This piece joins two sawn lengths of fibre raceway and carries patch cords across the gap. Datum: the joint's mid-plane, at the middle of the channels' inside floor.

- Channel: 244.4 mm wide inside at the floor, flaring 1.5° a side; walls 2.5 mm; inside corners R13.
- Outside T-slot rails: two under the floor at ±88.5 mm, one level on each wall at 77.2 mm up. Inside 15.5 wide and 11 deep; slot 10.5; lips 3 thick; outside 28 wide at most.
- Eight M5 hand screws on the rails' centres, 20 mm either side of the mid-plane, with hubs 16 mm across. Each pushes the channel's wall inward with up to 1,000 N.
- Each screw runs in a knurled brass insert, 8 mm across, 5 long.
- Cords: 100 N, piled 85 mm deep, touching no sawn edge or screw.
- UL 94 V-0, 50 °C indoors.
- 50,000 a year.

The cords need a smooth bridge, and the screws need something stiffer than that bridge to push against. I separate the two jobs. A 2 mm liner, 46 mm long and 99 mm deep, covers both cuts, and a 3.5 mm web outside it stops the channels.

The screw force closes inside each rail. A T-bar 15 mm wide and up to 7.4 mm thick reaches behind the lips with 0.1 mm of play, against 0.2 mm at the liner, so the lips land first. The bar's neck is 10 mm wide for the slot and 19 mm long, which leaves the hubs 2.5 mm.

Flame-retardant PVC, injection moulded round the inserts, makes it one piece. Each insert sits under a 2 mm shoulder that takes most of the thrust. The flare lets the core draw upward, so no parting line crosses the cords; bars and band have 0.6° of draft. Two ribbed spines stiffen the U without a thick wall.

The model, in FreeCAD:

```python
"""Body. One quarter is built, and mirrored twice.

The origin is the middle of the liner's floor, on the cable side, 2.2 above the brief's datum; Y is up and the run
lies along Z.
"""

import FreeCAD as App
import Part
from FreeCAD import Vector
from math import cos, degrees, radians, sin, tan

DRAFT = 0.6  # degrees, on the body
SLOPE = tan(radians(DRAFT))
WIDTH, DEPTH, CORNER_R, FLARE = 240, 99, 11, 1.5
LINER_T, LINER_L, EASE = 2, 46, 0.5  # both ends are eased where the cords ride up
RAMP, RAMP_L = 15, 2.5  # ramps on liner and beads lead the channel into the groove
WEB_T, WEB_TOP = 3.5, 83.5  # the centre web stops both channels
CHANNEL_T, RAIL_W, RAIL_DEPTH, RAIL_SLOT = 2.5, 15.5, 11, 10.5  # wall, and the room behind lips 3 thick
WALL_PLAY, LIP_PLAY, SIDE_PLAY = 0.2, 0.1, 0.25  # a side, at the web
CHANNEL_OUT = LINER_T + WALL_PLAY + CHANNEL_T
BAND_IN, BAND_OUT, BAND_L = 5.8, 8, 42
BEAD_IN, BEAD_W, FLOOR_BEAD_PITCH = CHANNEL_OUT + WALL_PLAY, 4, 78
SPINE_OUT, SPINE_SPAN, SPINE_GAP = 16, 18, 13
RIB_T, RIB_HEIGHTS = 2.2, (11, 46)
PAD_D, PAD_OUT, SPOT_D, SPOT_ANGLE = 9, 10, 6.5, 118  # gate pad, where the sprue is drilled off
FLOOR_PITCH, SIDE_HEIGHT = 177, 75
STATION_W, STATION_OUT, END_WALL_PITCH, TIE_T = 40, 22.5, 37, 2.5
POCKET_W, POCKET_OUT = 29, 19.5
BAR_L, BAR_W, BAR_OUT, LEAD_IN = 58, RAIL_W - 2 * SIDE_PLAY, CHANNEL_OUT + RAIL_DEPTH - LIP_PLAY, 0.8
STEP_W, STEP_IN, SHOULDER_IN = 10.5, 8.2, 10.5
NECK_W, NECK_L, NECK_HOLE_D = RAIL_SLOT - 2 * SIDE_PLAY, 19, 5.5
NECK_ROOT_R = 3  # the bar bends most here
SLOT_L, SLOT_W, SLOT_IN, SLOT_PITCH = 6, 2.4, 10.5, 11.5  # core-outs of the neck
SCREW_PITCH, SCREW_HOLE_D = 40, 5.3
INSERT_D, INSERT_L, WAIST_D, WAIST_L = 8, 5, 6.5, 1.6
KNURLS, KNURL_DEPTH = 24, 0.3
BAND_MID = (BAND_IN + BAND_OUT) / 2
INSERT_OUT = STEP_IN + (SCREW_PITCH - INSERT_D) / 2 * SLOPE + INSERT_L


def wall_x(height, out=0):
    """Half width of the U at a height above its floor."""
    return WIDTH / 2 + height * tan(radians(FLARE)) + out / cos(radians(FLARE))


def on_wall(height):
    """A place on the right wall, with Y pointing out of the U and Z along the run."""
    return App.Placement(Vector(wall_x(height), height, 0), App.Rotation(Vector(0, 0, 1), -90))


def on_floor(x):
    """A place on the floor, with Y pointing out of the U and Z along the run."""
    return App.Placement(Vector(x, 0, 0), App.Rotation(Vector(0, 0, 1), 180))


def facing(out, along=0):
    """The plane at a distance out from such a place: X across, Y along the run, Z outward."""
    return App.Placement(Vector(0, out, along), App.Rotation(Vector(1, 0, 0), -90))


FLOOR_STATION, SIDE_STATION = on_floor(FLOOR_PITCH / 2), on_wall(SIDE_HEIGHT)
INSERT_SEAT = facing(INSERT_OUT, SCREW_PITCH / 2)


def moved(tool, place):
    """A copy of a solid at a place."""
    copy = tool.copy()
    copy.Placement = place * tool.Placement
    return copy


def placed(tool, *places):
    """Copies of a solid at some places."""
    return [moved(tool, place) for place in places]


def at_stations(tool):
    """A solid at the floor station and at the side station."""
    return placed(tool, FLOOR_STATION, SIDE_STATION)


def polygon(points, z=0):
    """Closed wire through some points."""
    return Part.makePolygon([Vector(x, y, z) for x, y in points + points[:1]])


def prism(points, length):
    """Straight solid along Z."""
    return Part.Face(polygon(points)).extrude(Vector(0, 0, length))


def rectangle(width, height):
    """Outline of a centred rectangle."""
    x, y = width / 2, height / 2
    return [(-x, -y), (x, -y), (x, y), (-x, y)]


def drafted(outline, levels, radii={}):
    """Solid along Z on a counterclockwise outline.

    Each level is a height and how far the outline has moved inward there. The radii, by corner, are those of the
    outline itself; they change with the draft, and an inner corner of radius 0 becomes a cone.
    """
    points = [Vector(x, y, 0) for x, y in outline]
    inward = [Vector(a.y - b.y, b.x - a.x, 0).normalize() for a, b in zip(points, points[1:] + points[:1])]
    rings = [[] for _ in levels]
    faces = []

    # Corners
    for i, point in enumerate(points):
        before, after = inward[i - 1], inward[i]
        miter = (before + after) * (1 / (1 + before.dot(after)))
        if i not in radii:
            for ring, (z, inset) in zip(rings, levels):
                ring.append([point + miter * inset + Vector(0, 0, z)])
            continue
        centre = point + miter * radii[i]
        middle = (before + after).normalize()
        for ring, (z, inset) in zip(rings, levels):
            ring.append([centre + way * (inset - radii[i]) + Vector(0, 0, z) for way in (before, middle, after)])
        for low, high in zip(rings, rings[1:]):
            slant = Part.LineSegment(low[i][0], high[i][0]).toShape()
            faces.append(slant.revolve(centre, before.cross(after), degrees(before.getAngle(after))))

    # Flat sides
    for low, high in zip(rings, rings[1:]):
        for i in range(len(points)):
            a, b, c, d = low[i - 1][-1], low[i][0], high[i][0], high[i - 1][-1]
            faces.append(Part.Face(Part.makePolygon([a, b, c, d, a])))

    # Ends
    for ring in (rings[0], rings[-1]):
        edges = []
        for here, there in zip(ring, ring[1:] + ring[:1]):
            if len(here) == 3:
                edges.append(Part.Arc(*here).toShape())
            edges.append(Part.LineSegment(here[-1], there[0]).toShape())
        faces.append(Part.Face(Part.Wire(edges)))

    return Part.makeSolid(Part.Shell(faces))


def trough(out, levels, top=DEPTH + 1):
    """The U, filled, at a distance from the cable side."""
    low, high = wall_x(-out, out), wall_x(top, out)
    u = [(-low, -out), (low, -out), (high, top), (-high, top)]
    return drafted(u, levels, {0: CORNER_R + out, 1: CORNER_R + out})


def trapezoid(width, out):
    """Outline of a station, from the liner outward."""
    end = width / 2 - out * SLOPE
    return [(-width / 2, 0), (width / 2, 0), (end, out), (-end, out)]


def diamond(thick, length):
    """Plan of a rib: thickest in the middle, drafted toward both ends."""
    end = thick / 2 - length / 2 * SLOPE
    half = [(end, -length / 2), (thick / 2, 0), (end, length / 2)]
    return half + [(-x, -y) for x, y in half]


def band():
    """Outer wall of the groove."""
    length = BAND_L / 2
    groove = trough(BAND_IN, [(0, 0), (length, -length * SLOPE)])
    return trough(BAND_OUT, [(0, 0), (length, length * SLOPE)], SIDE_HEIGHT).cut(groove)


def rail_pockets():
    """Room for the ends of the channel's rails."""
    length = BAND_L / 2
    growth = length * SLOPE
    pocket = drafted(trapezoid(POCKET_W, POCKET_OUT), [(WEB_T / 2, 0), (WEB_T / 2 + length, -growth)])
    return at_stations(pocket)


def bead():
    """Ridge in the groove that holds the channel's wall to the liner; its end ramps down into the band."""
    ramp_z, rise = BAND_L / 2 - RAMP_L, tan(radians(RAMP))
    low = BAND_IN - ramp_z * rise
    ramp = Part.Face(Part.makePolygon([
        Vector(-BEAD_W, low, 0),
        Vector(-BEAD_W, BAND_IN + RAMP_L * rise, BAND_L / 2),
        Vector(-BEAD_W, low, BAND_L / 2),
        Vector(-BEAD_W, low, 0),
    ])).extrude(Vector(2 * BEAD_W, 0, 0))
    ridge = [(BEAD_W / 2, BAND_MID), (-BEAD_W / 2, BAND_MID), (-BEAD_W / 4, BEAD_IN), (BEAD_W / 4, BEAD_IN)]
    length = BAND_L / 2 - 0.5
    return drafted(ridge, [(0, 0), (length, length * SLOPE)]).cut(ramp)


def rib(out):
    """Cross rib between the spines, with its gussets."""
    height = out - BAND_MID
    root = polygon(diamond(RIB_T, BAND_L - 1))
    crest = polygon(diamond(RIB_T - 2 * height * SLOPE, SPINE_SPAN - 1), height)
    return moved(Part.makeLoft([root, crest], True, True), facing(BAND_MID))


def station():
    """T-bar that slides into the rail, neck that stands in the rail's slot, and their tie to the band."""
    profile = [
        (-STEP_W / 2, STEP_IN), (STEP_W / 2, STEP_IN), (STEP_W / 2, SHOULDER_IN), (BAR_W / 2, SHOULDER_IN),
        (BAR_W / 2, BAR_OUT), (-BAR_W / 2, BAR_OUT), (-BAR_W / 2, SHOULDER_IN), (-STEP_W / 2, SHOULDER_IN),
    ]
    start, end = 1, BAR_L / 2  # the bar starts inside the tie
    lead_in = end - LEAD_IN
    bar = drafted(
        profile,
        [(start, start * SLOPE), (lead_in, lead_in * SLOPE), (end, end * SLOPE + LEAD_IN)],
        {2: 0, 7: 0},
    )
    height = STATION_OUT - BAR_OUT + 1
    shrink = 2 * height * SLOPE
    root = polygon(diamond(NECK_W, NECK_L))
    crest = polygon(diamond(NECK_W - shrink, NECK_L - shrink), height)
    neck = moved(Part.makeLoft([root, crest], True, True), facing(BAR_OUT - 1))
    tie_l = STATION_OUT - BAND_MID
    tie = moved(drafted(rectangle(END_WALL_PITCH, TIE_T), [(0, 0), (tie_l, tie_l * SLOPE)]), facing(BAND_MID))

    t_bar = bar.fuse(neck)
    neck_root = Vector(0, BAR_OUT, NECK_L / 2)
    edge = min(t_bar.Edges, key=lambda e: (e.CenterOfMass - neck_root).Length)
    return t_bar.makeFillet(NECK_ROOT_R, [edge]).fuse(tie)


def station_cores():
    """Holes for the screws, and the core-outs of the neck."""
    screw = Part.makeCylinder(SCREW_HOLE_D / 2, BAR_OUT, Vector(0, STEP_IN, SCREW_PITCH / 2), Vector(0, 1, 0))
    growth = BAR_OUT * SLOPE
    slot = drafted(
        rectangle(SLOT_L, SLOT_W),
        [(0, 0), (BAR_OUT, -growth)],
        {corner: SLOT_W / 4 for corner in range(4)},
    )
    return at_stations(screw) + at_stations(moved(slot, facing(SLOT_IN, SLOT_PITCH / 2)))


def neck_holes():
    """Round core-outs in the middle of the necks."""
    r = NECK_HOLE_D / 2
    return at_stations(Part.makeCone(r, r + BAR_OUT * SLOPE, BAR_OUT, Vector(0, SLOT_IN, 0), Vector(0, 1, 0)))


def make_insert():
    """Two knurled collars take the torque, and the waist between them shares the thrust."""
    knurl = []
    for n in range(2 * KNURLS):
        r, angle = INSERT_D / 2 - n % 2 * KNURL_DEPTH, radians(n * 180 / KNURLS)
        knurl.append((r * cos(angle), r * sin(angle)))
    waist_start = Vector(0, 0, -(INSERT_L + WAIST_L) / 2)
    waist = Part.makeCylinder(INSERT_D, WAIST_L, waist_start).cut(
        Part.makeCylinder(WAIST_D / 2, WAIST_L, waist_start)
    )
    return moved(prism(knurl, -INSERT_L).cut(waist), INSERT_SEAT)


# Spine, which frames the stations
frame = prism(trapezoid(STATION_W, STATION_OUT), SPINE_SPAN / 2)
spine_levels = [(0, 0), (SPINE_SPAN / 2, 0)]
body = (
    trough(SPINE_OUT, spine_levels)
    .fuse(at_stations(frame))
    .cut(trough(BAND_MID, spine_levels))
    .common(Part.makeBox(WIDTH, 2 * SIDE_HEIGHT, 2 * SPINE_SPAN, Vector(0, -SIDE_HEIGHT, -SPINE_SPAN)))
)

# The gap between the spines widens downward under the lower rib, and outward above it
lower_gap = moved(
    drafted(rectangle(2 * WIDTH, SPINE_GAP + 2 * DEPTH * SLOPE), [(0, 0), (DEPTH, DEPTH * SLOPE)]),
    facing(RIB_HEIGHTS[0] - DEPTH),
)
gap_depth = SPINE_OUT * 2
upper_gap = moved(
    drafted(rectangle(DEPTH, SPINE_GAP), [(0, 0), (gap_depth, -gap_depth * SLOPE)]),
    App.Placement(Vector(WIDTH / 2, RIB_HEIGHTS[0] + DEPTH / 2, 0), App.Rotation(Vector(1, 1, 1), 120)),
)
body = body.cut(lower_gap).cut(upper_gap)

# Band and centre web
pocket_web = prism(trapezoid(POCKET_W, POCKET_OUT), WEB_T / 2)
web = trough(BAND_MID, [(0, 0), (WEB_T / 2, 0)]).fuse(at_stations(pocket_web))
body = body.fuse(band()).fuse(web).cut(rail_pockets())

# Ribs and stations
wall_ribs = [on_wall(height) for height in RIB_HEIGHTS]
floor_ribs = [
    FLOOR_STATION * App.Placement(Vector(x, 0, 0), App.Rotation()) for x in (-END_WALL_PITCH / 2, END_WALL_PITCH / 2)
]
body = (
    body.fuse(placed(rib(SPINE_OUT - 0.5), *wall_ribs))
    .fuse(placed(rib(STATION_OUT), *floor_ribs))
    .fuse(placed(bead(), *wall_ribs, *floor_ribs, on_floor(FLOOR_BEAD_PITCH / 2)))
    .fuse(at_stations(station()))
    .cut(station_cores())
    .cut(at_stations(make_insert()))
    .cut(Part.makeBox(2 * WIDTH, DEPTH, 2 * WIDTH, Vector(-WIDTH, WEB_TOP, -WIDTH)))
)

# Liner, still filled
ramp_start = LINER_L / 2 - RAMP_L
ramp_inset = ramp_start * SLOPE
liner = trough(
    LINER_T,
    [(0, 0), (ramp_start, ramp_inset), (LINER_L / 2, ramp_inset + RAMP_L * tan(radians(RAMP)))],
)
body = body.fuse(liner)

# One quarter, up to the rim, and its mirror images
quarter = Part.makeBox(WIDTH, 2 * DEPTH, WIDTH, Vector(0, -DEPTH, 0))
body = body.common(quarter)
body = body.fuse(body.mirror(Vector(0, 0, 0), Vector(0, 0, 1))).cut(neck_holes())
body = body.fuse(body.mirror(Vector(0, 0, 0), Vector(1, 0, 0)))

# Cable side of the liner, with its eased ends
eased, beyond = LINER_L / 2 - EASE, LINER_L / 2 + EASE
body = body.cut(trough(0, [(-beyond, -2 * EASE), (-eased, 0), (eased, 0), (beyond, -2 * EASE)]))

# Gate pad
pad = Part.Face(polygon([
    (0, -BAND_MID), (PAD_D / 2 + 1, -BAND_MID), (PAD_D / 2, -PAD_OUT), (SPOT_D / 2, -PAD_OUT),
    (0, SPOT_D / 2 / tan(radians(SPOT_ANGLE / 2)) - PAD_OUT),
])).revolve(Vector(0, 0, 0), Vector(0, 1, 0), 360)

result = body.fuse(pad).removeSplitter()
Part.show(result)
```
